The robot's shoulder drive needs a cover on its near side: it keeps out fingers and anything else 1 mm thick or more (IP40) and comes off when the drive's oil is changed. 1,500 a year.

Take the shoulder axis as datum, and the machined face of the cheek as zero height. The cheek's outline is a teardrop: radius 96 about the axis and radius 60 about a point 101 mm below it, joined by tangents. Its rim is at least 6.5 mm wide.

Inside the rim a steel hub lies flush with the face. It offers four M4 threads, 11 mm deep, at 15 mm to either side and 80 mm above and below the axis. Eight M8 screw heads stand 8 mm proud on a 68 mm circle about the axis.

The cover carries no load beyond a hand leaning on it. It may stand out by up to 30 mm.

ABS V0, injection moulded: a shallow dish with 2.5 mm walls that draws straight off its core. It follows the cheek's teardrop exactly, so the wall lands on the rim.

The sides rise 13 mm with 3° of draft, then slope gently to a crown 19 mm high. A crowned face is stiffer under a hand than a flat one. The room inside is 16.5 mm high in the middle, 8.5 mm clear of the M8 heads.

The four screws go into the hub through solid columns that stand on it, with 12 mm of plastic under each head. An M4 × 20 then bites 8 mm, and tightening it cannot pull the crown in. The heads end 16 mm up. Raised pads round the wells, one 17 mm high for the top pair and two 20.2 mm high below, give each well a level mouth and keep the heads sunk.

CAD program (FreeCAD, mm):

```python
"""Near shoulder cover. z = 0 is the cheek's face and y points up; the shoulder axis is at x = 0, y = 400."""

import math

import FreeCAD as App
import Part
from FreeCAD import Vector

SHOULDER_HEIGHT = 400
DRAFT = math.tan(math.radians(1.5))
LEAST_DRAFT = math.tan(math.radians(1.1))
COVER_WALL = 2.5
SEATS = {"near shoulder": 12, "far shoulder": 7, "arm": 7, "elbow": 4, "near forearm": 20, "far forearm": 10, "box": 4}  # plastic under each cover's screw heads
CLEARANCE = {3: 3.4, 4: 4.5, 5: 5.5, 6: 6.6, 8: 9.0}
COUNTERBORE = {3: 6.5, 4: 8.0, 5: 9.5, 6: 11.0, 8: 14.5}
CHEEK = [(0, SHOULDER_HEIGHT, 96), (0, 299, 60)]  # teardrop at the cover's seat
SHOULDER_CROWN = 19
SHOULDER_PADS = [(x, SHOULDER_HEIGHT + z) for z in (80, -80) for x in (-15, 15)]


def band(circles, height, inset=0.0):
    """The outline of a band laid anticlockwise round two circles (x, y, r), at a height."""
    (a, ra), (b, rb) = [(Vector(x, y, height), r - inset) for x, y, r in circles]
    lean = (ra - rb) / (b - a).Length
    way = (b - a).normalize()
    side = Vector(way.y, -way.x, 0) * math.sqrt(1 - lean * lean)
    out, back = way * lean + side, way * lean - side
    p, q = a + out * ra, b + out * rb
    r, s = b + back * rb, a + back * ra
    return Part.Wire([
        Part.LineSegment(p, q).toShape(),
        Part.Arc(q, b + way * rb, r).toShape(),
        Part.LineSegment(r, s).toShape(),
        Part.Arc(s, a - way * ra, p).toShape(),
    ])


def tapered(circles, levels):
    """A drafted body: the band at each (height, inset)."""
    return Part.makeLoft([band(circles, h, inset) for h, inset in levels], True, True)


def edges_at(shape, height):
    """The edges that lie at one height."""
    return [e for e in shape.Edges if abs(e.CenterOfMass.z - height) < 0.001 and all(abs(v.Z - height) < 0.001 for v in e.Vertexes)]


def crown(circles, height, wall=0.0):
    """A cover's crowned body over z = 0, or with a wall the room inside it."""
    shoulder, below = height - 6 - wall, -1 if wall else 0
    body = tapered(circles, [(below, wall + below * 2 * DRAFT), (shoulder, wall + shoulder * 2 * DRAFT), (height - wall, 36)])
    body = body.makeFillet(120, edges_at(body, height - wall))
    return body.makeFillet(11 - wall, edges_at(body, shoulder))


seat = SEATS["near shoulder"]
well, hole = COUNTERBORE[4] / 2, CLEARANCE[4] / 2

# the outside: the crown with its pads, and for each screw a well that ends at the seat's height
r, top = 6, SHOULDER_CROWN - 2
pads = [tapered([(x, y, r) for x, y in SHOULDER_PADS[:2]], [(top - 7, -1.5), (top, 0)])]
top = SHOULDER_CROWN + 1.2
for x, y in SHOULDER_PADS[2:]:
    pads.append(Part.makeCone(r + 1.5, r, 7, Vector(x, y, top - 7)))
outer = crown(CHEEK, SHOULDER_CROWN).multiFuse(pads).removeSplitter()
for x, y in SHOULDER_PADS:
    outer = outer.cut(Part.makeCone(well, well + 80 * LEAST_DRAFT, 80, Vector(x, y, seat)))

# the room inside, less a boss for each screw, with the screw's hole
room = crown(CHEEK, SHOULDER_CROWN, COVER_WALL)
for x, y in SHOULDER_PADS:
    room = room.cut(Part.makeCone(well + 1.8, well + 1.8 + 92 * LEAST_DRAFT, 92, Vector(x, y, -2)))
    room = room.fuse(Part.makeCone(hole + (seat + 1) * LEAST_DRAFT, hole, seat + 1, Vector(x, y, -1)))

result = outer.cut(room).removeSplitter()
Part.show(result)
```
